Three hundred robot wrists a year need a housing that tilts 120 degrees each way between two forearm cheeks 82 mm apart, and holds the drive that turns the tool. From the tilt axis and the midplane: on the right a reducer's output face lies at 30 mm, with a 38 mm pilot, eight M4 threads on a 27 mm circle and a seal of 75 × 6 mm; on the left go a bearing of 58 × 7 mm and a seal of 58 × 5 mm, and a fixed 5 mm pin stands 34 mm behind the axis. The tool drive points forward: its 70 mm round flange stack seats 41 mm ahead of the axis, held by eight M3 screws on a 64 mm circle, and its motor, 40 mm square and 84 mm long, the last 20 mm round and 38 mm across, runs back from there past the axis. A 3 mm pin, 32 mm to the left of the tool drive's axis, stands 4 mm into the seat, and the motor's leads leave to the left, through the bearing. The tilt joint brings 27 N m steadily and 37 N m at peak, and the wrist must pass IP67.

Two axes cross inside, and the motor runs through the crossing. A cored A356 sand casting gives this as one shell: a barrel 93 mm across for the tilt joint, a 78 mm snout for the tool drive, and a closed 52 mm tail over the motor's end.

The barrel is 78 mm wide and leaves 2 mm to each cheek. The snout's 70 mm bore leaves a 4 mm wall, 3 mm under the shallow groove round the outside, and its floor takes the M3 threads.

On the right the M4 screws bear on a web 4.5 mm thick. At peak each carries 37 / (8 × 0.0135) = 0.34 kN across. On the left the seat is 0.04 mm smaller than the bearing, whose outer ring turns under the load. It is held within 0.05 mm of the right pilot.

A curved groove in the left face, 4.5 mm deep, meets the pin at about 123 degrees. A 15 mm rib inside feeds the heavy bearing ring as the casting freezes.

CAD program (CadQuery, mm):

```python
"""Wrist housing."""

import math
import cadquery as cq

WRIST = 95
J5_RANGE = 120
OVERTRAVEL = 2
DRAFT, STOCK, OVERRUN = 1.2, 2, 6  # castings: degrees, machining stock, and how far a skin runs into a core print
THIN_WALL = 4.5
LEAD = 0.6
PIN_PLAY = 0.2
ZERO_SLOT = 4  # each joint but J6 has a slot in both links, and is at zero when a gauge key of this width lies in both

MOTOR_FRAME = 40
J5_GEAR_OUTPUT, J5_GEAR_NOSE = 38, 63
J5_OUTPUT_CIRCLE, J5_OUTPUT_COUNT = 27, 8
J6_GEAR_FLANGE, J6_GEAR_FLANGE_TO = 70, 34
J6_CASE_CIRCLE, J6_CASE_COUNT = 64, 8

J5_BEARING = (45, 58, 7)
J5_GRIP = 0.04
J5_SEAL = (45, 58, 5)
J5_GEAR_SEAL = (63, 75, 6)
J5_PIN = (5, 16)
TRACK_DEEP = 4.5
TRACK_PLAY = 0.5
J6_PIN = (3, 20)
WRIST_RIB = 15
J5_OUT = 30
J5_TRACK = 34
BARREL_R, BARREL_HALF, BARREL_WALL, WRIST_ROOM = 46.5, 39, 6, 22
SNOUT_R, SNOUT_FRONT, SNOUT_GROOVE = 39, -76, -62
NUB = (9, 9, 3)  # on the snout's edge, above and below: long, wide, high
TAIL_R, TAIL_END = 26, 51  # over the end of the J6 motor, between the cheeks
THROAT, LEAD_GROOVE = MOTOR_FRAME / 2 + 3.5, (6, 28)  # half the cored way for the J6 motor; half width and reach of the groove for its leads
TOOL_THICK = 14
J6_OUT = -WRIST + TOOL_THICK
J6_ADAPTER = 6
J6_SEAT = J6_OUT + J6_GEAR_FLANGE_TO + J6_ADAPTER
J6_PIN_END = J6_SEAT + 4
J5_BEARING_FLOOR = -BARREL_HALF + J5_SEAL[2] + J5_BEARING[2]
J5_SCREW_SEAT = J5_OUT - 4.5


def turned(corners, axis):
    """A body of revolution from (radius, level) corners."""
    if axis == "X":
        points, end = [(level, r) for r, level in corners], (1, 0, 0)
    else:
        points, end = corners, (0, 1, 0)
    return cq.Workplane("XY").polyline(points).close().revolve(360, (0, 0, 0), end)


def seat(axis, d, top, floor):
    """A round seat from its mouth at top to its floor, with a lead-in."""
    r, out = d / 2, math.copysign(1, top - floor)
    over = top + 0.01 * out
    return turned([(0, floor), (r, floor), (r, top - LEAD * out), (r + LEAD, top), (r + LEAD, over), (0, over)], axis)


def polar(r, angle):
    return r * math.cos(math.radians(angle)), r * math.sin(math.radians(angle))


# skin
front = SNOUT_FRONT - OVERRUN
half = BARREL_HALF + STOCK
barrel_end = BARREL_R - half * math.tan(math.radians(DRAFT))
barrel = turned([(0, -half), (barrel_end, -half), (BARREL_R, 0), (barrel_end, half), (0, half)], "Y")
snout = turned(
    [
        (0, front),
        (SNOUT_R, front),
        (SNOUT_R, SNOUT_GROOVE - 2),
        (SNOUT_R - 1, SNOUT_GROOVE),
        (SNOUT_R, SNOUT_GROOVE + 2),
        (SNOUT_R, -10),
        (0, -10),
    ],
    "X",
)
tail = (
    turned([(0, 10), (TAIL_R, 10), (TAIL_R, TAIL_END - 0.6), (0, TAIL_END)], "X")
    .edges("%CIRCLE")
    .edges(">X")
    .fillet(6)
)
long, wide, high = NUB
nub_rear = SNOUT_FRONT + long
nub_outline = cq.Sketch().rect(nub_rear - front - 1, 2 * (SNOUT_R + high)).vertices().fillet(1.5)
nubs = (
    cq.Workplane("XZ", origin=((front + 1 + nub_rear) / 2, 0, 0))
    .placeSketch(nub_outline)
    .extrude(wide / 2, taper=DRAFT)
    .mirror("XZ", union=True)
)
skin = barrel.union(snout).union(tail).union(nubs)

# room
inner, end = BARREL_R - BARREL_WALL, TAIL_END - THIN_WALL - 0.5
ring = J5_BEARING[1] / 2 - 3
room_low, room_high = -WRIST_ROOM - 1, WRIST_ROOM + 0.5
room = (
    turned(
        [
            (0, -BARREL_HALF - OVERRUN),
            (ring, -BARREL_HALF - OVERRUN),
            (ring, room_low),
            (inner, room_low),
            (inner, room_high),
            (0, room_high),
        ],
        "Y",
    )
    .edges(cq.selectors.RadiusNthSelector(-1))
    .fillet(5)
)
wall = (
    cq.Workplane("XZ", origin=(J6_SEAT + 7, BARREL_HALF, 0))
    .rect(14, 2 * BARREL_R)
    .extrude(BARREL_HALF - room_low)
)
rib = (
    cq.Workplane("XZ", origin=(0, BARREL_HALF, WRIST_RIB / 2 - BARREL_R))
    .rect(WRIST_RIB, WRIST_RIB)
    .extrude(BARREL_HALF - room_low)
    .edges("|Y")
    .fillet(3)
)  # feeds the bearing's ring
throat = (
    cq.Workplane("YZ", origin=(J6_SEAT - 4, -0.5, 0))
    .rect(2 * THROAT - 1, 2 * THROAT)
    .extrude(4 - J6_SEAT)
    .edges("|X")
    .fillet(5)
)
lead_groove = (
    cq.Workplane("YZ", origin=(J6_SEAT - 4, -LEAD_GROOVE[1] / 2, 0))
    .rect(LEAD_GROOVE[1], 2 * LEAD_GROOVE[0])
    .extrude(4 - J6_SEAT)
    .edges("|X")
    .fillet(3)
)
tail_room = cq.Workplane("YZ").circle(TAIL_R - THIN_WALL).extrude(end).edges(">X").fillet(3)
snout_room = (
    cq.Workplane("YZ", origin=(SNOUT_FRONT - 10, 0, 0))
    .circle(J6_GEAR_FLANGE / 2 - STOCK)
    .extrude(J6_SEAT - STOCK - SNOUT_FRONT + 10)
)
room = room.cut(wall).cut(rib).union(throat).union(lead_groove).union(tail_room).union(snout_room)

# right, left and front face
faced = cq.Workplane("XY", origin=(SNOUT_FRONT, 0, 0)).box(200, 2 * BARREL_HALF, 200, centered=(False, True, True))
housing = skin.cut(room).intersect(faced)

# J5 reducer seal seat, room for the reducer's nose, J5 output pilot
housing = housing.cut(seat("Y", J5_GEAR_SEAL[1], BARREL_HALF, BARREL_HALF - J5_GEAR_SEAL[2]))
housing = housing.cut(
    cq.Workplane("XZ", origin=(0, BARREL_HALF, 0))
    .circle(J5_GEAR_NOSE / 2 + 1)
    .extrude(BARREL_HALF - J5_OUT - 2)
)
housing = housing.cut(seat("Y", J5_GEAR_OUTPUT, J5_OUT + 2, J5_OUT))

# J5 zero slot
housing = housing.cut(
    cq.Workplane("XZ", origin=(0, BARREL_HALF + 1, BARREL_R - 2 + ZERO_SLOT / 2))
    .slot2D(2 * ZERO_SLOT, ZERO_SLOT, 90)
    .extrude(6 + 1)
)

# J5 bearing and seal seat
housing = housing.cut(seat("Y", J5_BEARING[1] - J5_GRIP, -BARREL_HALF, J5_BEARING_FLOOR))

# J5 stop track
free = J5_RANGE + OVERTRAVEL
track_half = J5_PIN[0] / 2 + TRACK_PLAY
track_outer, track_inner = J5_TRACK + track_half, J5_TRACK - track_half
housing = housing.cut(
    cq.Workplane("XZ", origin=(0, TRACK_DEEP - BARREL_HALF, 0))
    .moveTo(*polar(track_outer, -free))
    .threePointArc((track_outer, 0), polar(track_outer, free))
    .tangentArcPoint(polar(track_inner, free), relative=False)
    .threePointArc((track_inner, 0), polar(track_inner, -free))
    .tangentArcPoint(polar(track_outer, -free), relative=False)
    .close()
    .extrude(TRACK_DEEP + 1)
)

# seats and clearance for the J5 output screws
housing = housing.cut(
    cq.Workplane("XZ", origin=(0, J5_SCREW_SEAT, 0))
    .polarArray(J5_OUTPUT_CIRCLE / 2, 180 / J5_OUTPUT_COUNT, 360, J5_OUTPUT_COUNT)
    .circle(8 / 2)
    .extrude(8)
)
housing = housing.cut(
    cq.Workplane("XZ", origin=(0, J5_OUT + 0.5, 0))
    .polarArray(J5_OUTPUT_CIRCLE / 2, 180 / J5_OUTPUT_COUNT, 360, J5_OUTPUT_COUNT)
    .circle(4.5 / 2)
    .extrude(6)
)

# J6 reducer pilot
housing = housing.cut(seat("X", J6_GEAR_FLANGE, SNOUT_FRONT, J6_SEAT))

# M3 for the J6 case screws
thread_r, core, thread_depth, drilled = 1.5, 1.25, 8.8, 9.6
tapped = turned(
    [
        (0, -0.01),
        (thread_r, -0.01),
        (thread_r, thread_depth),
        (core, thread_depth),
        (core, drilled),
        (0, drilled + 0.6 * core),
    ],
    "X",
)
for k in range(J6_CASE_COUNT):
    y, z = polar(J6_CASE_CIRCLE / 2, (k + 0.5) * 360 / J6_CASE_COUNT)
    housing = housing.cut(tapped.translate((J6_SEAT, y, z)))

# pin of the J6 drive
pin_r, pin_depth = (J6_PIN[0] + PIN_PLAY) / 2, J6_PIN_END - J6_SEAT + 0.5
pin_hole = turned([(0, -0.01), (pin_r, -0.01), (pin_r, pin_depth), (0, pin_depth + 0.6 * pin_r)], "X")
housing = housing.cut(pin_hole.translate((J6_SEAT, -J6_CASE_CIRCLE / 2, 0)))

# J6 zero slot; the tool flange's pin hole is its other half
housing = housing.cut(
    cq.Workplane("YZ", origin=(SNOUT_FRONT - 1, 0, SNOUT_R + 2 + ZERO_SLOT / 2))
    .slot2D(2 * ZERO_SLOT, ZERO_SLOT, 90)
    .extrude(NUB[0] + 1)
)

result = housing
```
